- Job: joins the front and rear halves of a console's skirt at one lower corner, from inside, so that the rear half can be taken off.
- Datum: the floor and the skirt's vertical axis. The halves meet in a vertical plane through that axis.
- The skirt is ABS, 3 mm thick and round. Its outer radius is 225 mm at 191 mm up, 221.5 at 201, 219 at 206 and 210 at 222. At 206 up the skin leans 27 degrees from plumb.
- The rear half has a countersunk M3 hole 206 up, 18 mm behind the joint and square to the skin. The front half must show no hole.
- Load: a 60 N pull on the rear half, taken as all on one corner.
- Indoors, wiped down with water.
- The left and right corners mirror each other.
- 600 a year.

The outer face must follow a skin that curves both ways, and 600 small pieces a year don't call for a mould. I print it in ABS, which bonds to the ABS skirt.

The strap is 56 mm long and 24 wide, so half its length is glued to the front half and half reaches behind the rear one. Its back is flat, and its front follows the skin with 0.1 mm left for adhesive. That leaves about 8 mm of thickness in the middle, enough for a 5 mm long M3 insert.

The pull bends it at the joint: 60 N × 18 mm / 250 mm³ = 4.3 MPa, which is low for printed ABS.

There is a 4 mm hole 18 mm to each side of the joint, both square to the skin. This makes the strap symmetrical, so one piece fits both corners. The hole that gets no insert fills with adhesive and keys the bond.

CAD program (CadQuery, mm):

```python
"""Hem lap. The origin is on the skirt's outer skin at the joint, 206 mm above the floor: z points out square to the skin, x down it, and y runs along the strap."""

import math
from itertools import accumulate, pairwise
import cadquery as cq

WALL = 3  # after vacuum forming
GLUE = 0.1  # bond line
HEM_Z = 180
HEM_R = 226
CHEST_Z, CHEST_A, CHEST_B = 694, 246, 113
BELL = ((165, 226.5, 226.5, 2), (HEM_Z, HEM_R, HEM_R, 2), (191, 225, 225, 2), (201, 221.5, 221.5, 2), (222, 210, 210, 2), (255, 193, 194, 2), (300, 183, 177, 2),
        (360, 183, 158, 2), (420, 198, 143, 2), (500, 227, 131, 2), (600, 243, 121, 2),
        *((CHEST_Z + CHEST_B * math.sin(t), CHEST_A * math.cos(t), CHEST_B * math.cos(t), 2) for t in map(math.radians, (8, 24, 40, 55, 68, 78))))
HEM_LAP_R, HEM_LAP_Z, HEM_LAP_LEAN = 219, 206, 27
LAPS, LAP_L, LAP_SCREW_Y = {"hem": (24, 11), "shoulder": (14, 12)}, 56, 18  # width, and depth under the skin
LAP_INSERT_D = 4
SIDES = (-1, 1)


def rim_point(a, b, fullness, turn):
    reach = (abs(math.sin(turn)) ** fullness + abs(math.cos(turn)) ** fullness) ** (-1 / fullness)
    return cq.Vector(-a * reach * math.sin(turn), b * reach * math.cos(turn), 0)


def closed_curve(points):
    return cq.Wire.assembleEdges([cq.Edge.makeSpline(points, periodic=True, parameters=list(range(len(points) + 1)))])


def body(rows, inset=0, rings=36, points=40, grading=1):
    """A smooth solid along z through rows, with its skin moved in by inset. A grading over 1 sets the rings closer at its foot."""
    run = [0, *accumulate(math.dist(a[:3], b[:3]) for a, b in pairwise(rows))]
    guides = [cq.Edge.makeSpline([cq.Vector(s, row[k], 0) for s, row in zip(run, rows)], parameters=run) for k in range(4)]

    def skin(s, turn):
        z, a, b, fullness = (guide.positionAt(s, mode="parameter").y for guide in guides)
        return rim_point(a, b, fullness, turn) + cq.Vector(0, 0, z)

    def inside(s, turn):
        out = (skin(s, turn + 0.001) - skin(s, turn - 0.001)).cross(skin(s + 0.1, turn) - skin(s - 0.1, turn))
        return skin(s, turn) - out.normalized() * inset

    sections = [[inside(run[-1] * i ** grading / (rings - 1) ** grading, math.tau * k / points) for k in range(points)] for i in range(rings)]
    for end in (0, -1):
        level = sum(p.z for p in sections[end]) / points
        sections[end] = [cq.Vector(p.x, p.y, level) for p in sections[end]]
    return cq.Solid.makeLoft([closed_curve(section) for section in sections])


def bell(inset):
    return body(BELL, inset, rings=44, grading=1.3)


def lap_seat(y=0):
    """A place on the skirt's outer skin, y mm behind its right joint; z points out."""
    return (
        cq.Location((0, 0, 0), (0, 0, 1), math.degrees(math.asin(y / HEM_LAP_R)))
        * cq.Location((HEM_LAP_R, 0, HEM_LAP_Z))
        * cq.Location((0, 0, 0), (0, 1, 0), 90 - HEM_LAP_LEAN)
    )


(width, depth), to_lap = LAPS["hem"], lap_seat().inverse
strap = (
    cq.Workplane("XY", origin=(0, 0, -depth))
    .box(width, LAP_L, depth, centered=(True, True, False))
    .intersect(cq.Workplane(obj=bell(WALL + GLUE).moved(to_lap)))
)
for side in SIDES:
    seat = cq.Plane(to_lap * lap_seat(side * LAP_SCREW_Y))
    strap = strap.cut(cq.Workplane(seat).circle(LAP_INSERT_D / 2).extrude(-2 * depth))

result = strap
```
